Between a drawing robot's shoulder arm and its forearm sits this detachable link, 100,000 a year, which a parent fits by hand. In mm from the shoulder axis and the arm's middle plane, the shoulder arm ends at x 49.2 in a socket 10.4 × 5.2 at its mouth, tapered 8° a side, 4.7 deep, with a key slot 2.6 wide up to z 4.4. An M16 screw collar must stay captive on the link, turn freely and pull it in; its bore is 13.2 from x 50.9 to 56.6 and 14.4 just behind. The elbow axis is at (69, 46.5), where a forearm seats from above at z 2.8 with a greased journal 12 across and 2.6 long; a screw 2.2 × 5 with a 6.5 flange, through a 5 hole in a web whose top is at z 3.9, keeps it on with 0.1 of end play. The pen, 110 beyond the elbow, may be pushed up with 0.5 N.

The joint must seat without play yet come apart by hand. The link ends in an 8° wedge that bears on its flanks before it bottoms, and a 2 mm key keeps it the right way up.

Two lugs, 14.1 mm across, hold the collar captive behind its 13.2 mm bore. They lie within an oval of 14.1 by 12 mm. Its girth, about 41.1 mm, is less than the bore's 41.5, so the collar passes by going oval. It then catches 0.45 mm a side.

From the joint the bar runs straight, turns through an 18 mm radius and reaches the elbow. It is 11 by 5.6 mm, with two grooves underneath to even the wall.

The elbow is a 16 mm eye with a 12.15 mm pocket for the journal. The screw seats on a central post at z 4.0, not on the forearm. This sets the 0.1 mm of end play however hard the screw is driven.

All of it draws up or down, so an ABS moulding needs no slides.

CAD program (OpenSCAD, mm):

```openscad
// Right curved arm.

$fn = 96;
eps = 0.01;

DRAFT = 0.6;
ELBOW_OUT = 69;
ELBOW_AHEAD = 46.5;
ARM_W = 11;
CURVED_T = 5.6;
// two grooves under each bar, with a rib between them
GROOVE_W = 2.3;
GROOVE_RIB = 1.8;
GROOVE_ROOF = 3.3;
BEND_AT = 56.5;
BEND_R = 18;
JOINT_AT = 49.2;
HEAD_AT = 49.5;
LUG_AT = 50.9;
HEAD_END = 56.2;
// the head is oval, and its lugs pass inside the thread's crests
HEAD_D = 13;
HEAD_H = 12;
LUG_SPAN = 14.1;
// a wedge, which the collar draws home on its flanks
TONGUE_W = 10.4;
TONGUE_T = 5.2;
TONGUE_L = 4.3;
TONGUE_TAPER = 8;
// a rib on the wedge, so that the arm set cannot go on upside down
KEY_W = 2;
KEY_TOP = 4;
ELBOW_D = 16;
JOURNAL_D = 12;
ELBOW_FLOOR = 1.8;
ELBOW_POST = 4;
ELBOW_SCREW_L = 5;
PIVOT = 0.15;
PILOT = 1.7;
BOSS_D = 4.6;
SIDES = [1, -1];  // left, right

half = CURVED_T / 2;
r = ELBOW_D / 2;
head = HEAD_D / 2;
lug = LUG_SPAN / 2;
elbow = [ELBOW_OUT, ELBOW_AHEAD];
bore = (JOURNAL_D + PIVOT) / 2;
floor_z = ELBOW_FLOOR - half;
post = BOSS_D / 2;
tip = JOINT_AT - TONGUE_L;

function lean(height, draft = DRAFT) = abs(height) * tan(draft);

// Stands a part's z axis along x, with its x axis along y.
module along_x() {
    rotate([90, 0, 90]) children();
}

// A rectangular rib or pocket, xs by ys at start; it narrows toward end by the draft.
module rib(xs, ys, start, end, draft = DRAFT) {
    long = abs(xs[1] - xs[0]);
    wide = abs(ys[1] - ys[0]);
    less = lean(end - start, draft);
    translate([(xs[0] + xs[1]) / 2, (ys[0] + ys[1]) / 2, start])
        mirror([0, 0, end < start ? 1 : 0])
            linear_extrude(height = abs(end - start),
                           scale = [1 - 2 * less / long, 1 - 2 * less / wide])
                square([long, wide], center = true);
}

// A profile of (radius, height) corners, turned about the z axis.
module turned(points) {
    rotate_extrude() polygon(points);
}

// Sweeps a section along the right curved arm's centre line,
// from so far along the inner arm to so far short of the elbow.
module curve_path(start, short) {
    centre = [BEND_AT, BEND_R];
    reach = elbow - centre;
    turn = atan2(reach[1], reach[0]) + asin(BEND_R / norm(reach));
    skip = max(start - BEND_AT, 0) / BEND_R * 180 / PI;
    run = sqrt(pow(norm(reach), 2) - pow(BEND_R, 2));  // from the bend to the elbow

    if (start < BEND_AT)
        translate([start, 0, 0])
            along_x()
                linear_extrude(height = BEND_AT - start + eps) children();
    translate([centre[0], centre[1], 0])
        rotate([0, 0, skip - 90])
            rotate_extrude(angle = turn - skip, $fn = 240)
                translate([BEND_R, 0]) children();
    translate([elbow[0], elbow[1], 0])
        rotate([0, 0, turn])
            along_x()
                translate([0, 0, -run - eps])
                    linear_extrude(height = run - short + eps) children();
}

// An arm's bar: flat above and below, with round flanks.
module bar_section(thickness) {
    hull()
        for (side = SIDES)
            translate([side * (ARM_W - thickness) / 2, 0]) circle(d = thickness);
}

// The two drafted grooves in a bar's underside.
module groove_section(thickness) {
    low = -thickness / 2 - 0.2;
    high = thickness / 2 - GROOVE_ROOF;
    near = GROOVE_RIB / 2;
    far = GROOVE_RIB / 2 + GROOVE_W;
    less = lean(high - low, 3);
    for (side = SIDES)
        polygon([[side * near, low], [side * far, low],
                 [side * (far - less), high], [side * (near + less), high]]);
}

// The coupling's square-edged wedge, from its thick end at start to its thin end.
module wedge(start, end) {
    more = lean(start - JOINT_AT, TONGUE_TAPER);
    along_x()
        rib([-TONGUE_W / 2 - more, TONGUE_W / 2 + more],
            [-TONGUE_T / 2 - more, TONGUE_T / 2 + more], start, end, TONGUE_TAPER);
}

// two discs centre the collar; a ramped bead on the first forms the lugs that it snaps over
module coupling_head() {
    along_x()
        intersection() {
            union() {
                for (span = [[HEAD_AT, LUG_AT + 0.4], [HEAD_END - 1.4, HEAD_END]])
                    turned([[0, span[0] - 0.07], [head, span[0] + 0.07],
                            [head, span[1] - 0.07], [0, span[1] + 0.07]]);
                turned([[0, HEAD_AT + 0.1], [head - 0.1, HEAD_AT + 0.1],
                        [lug + 0.1, HEAD_AT + 0.9], [lug + 0.1, LUG_AT], [0, LUG_AT]]);
            }
            // all lie within the oval to which the collar springs on its way on
            linear_extrude(height = ELBOW_OUT)
                scale([1, HEAD_H / LUG_SPAN]) circle(lug);
        }
}

module at_elbow() {
    translate([elbow[0], elbow[1], 0]) children();
}

module body() {
    difference() {
        curve_path(HEAD_AT + 1, r - 3) bar_section(CURVED_T);
        curve_path(HEAD_END + 1.5, r - 2) groove_section(CURVED_T);
    }
    coupling_head();
    // a web between the discs
    for (way = SIDES)
        rib([HEAD_AT + 1, HEAD_END - 0.7], [-0.8, 0.8], 0, way * (HEAD_H / 2 - 0.5), 1);
    wedge(HEAD_AT + 0.2, tip);
    rib([tip + 0.1, HEAD_AT + 0.5], [-KEY_W / 2, KEY_W / 2], 0, KEY_TOP);
    at_elbow()
        turned([[0, -half], [r - 0.5, -half], [r - 0.1, 0.4 - half],
                [r, 0], [r - 0.1, half], [0, half]]);
}

difference() {
    union() {
        difference() {
            body();
            rib([tip + 1.4, HEAD_AT - 0.3], [-2.4, 2.4], -TONGUE_T / 2 - 0.1, 0.4, 2);
            // the forearm's journal runs in here
            at_elbow()
                turned([[0, floor_z], [bore - 0.02, floor_z], [bore + 0.02, half - 0.3],
                        [bore + 0.3, half], [bore + 0.3, half + eps], [0, half + eps]]);
        }
        // the screw seats on this post, not on the forearm
        at_elbow()
            turned([[0, floor_z - eps], [post + 0.05, floor_z - eps], [post + 0.05, floor_z],
                    [post, ELBOW_POST], [0, ELBOW_POST]]);
    }
    // the screw's pilot hole narrows downward by the draft
    pilot_r = (PILOT + 0.06) / 2;
    pilot_l = ELBOW_SCREW_L + 0.6;
    at_elbow()
        turned([[0, ELBOW_POST - pilot_l], [pilot_r - lean(pilot_l), ELBOW_POST - pilot_l],
                [pilot_r, ELBOW_POST], [pilot_r, ELBOW_POST + eps], [0, ELBOW_POST + eps]]);
}
```
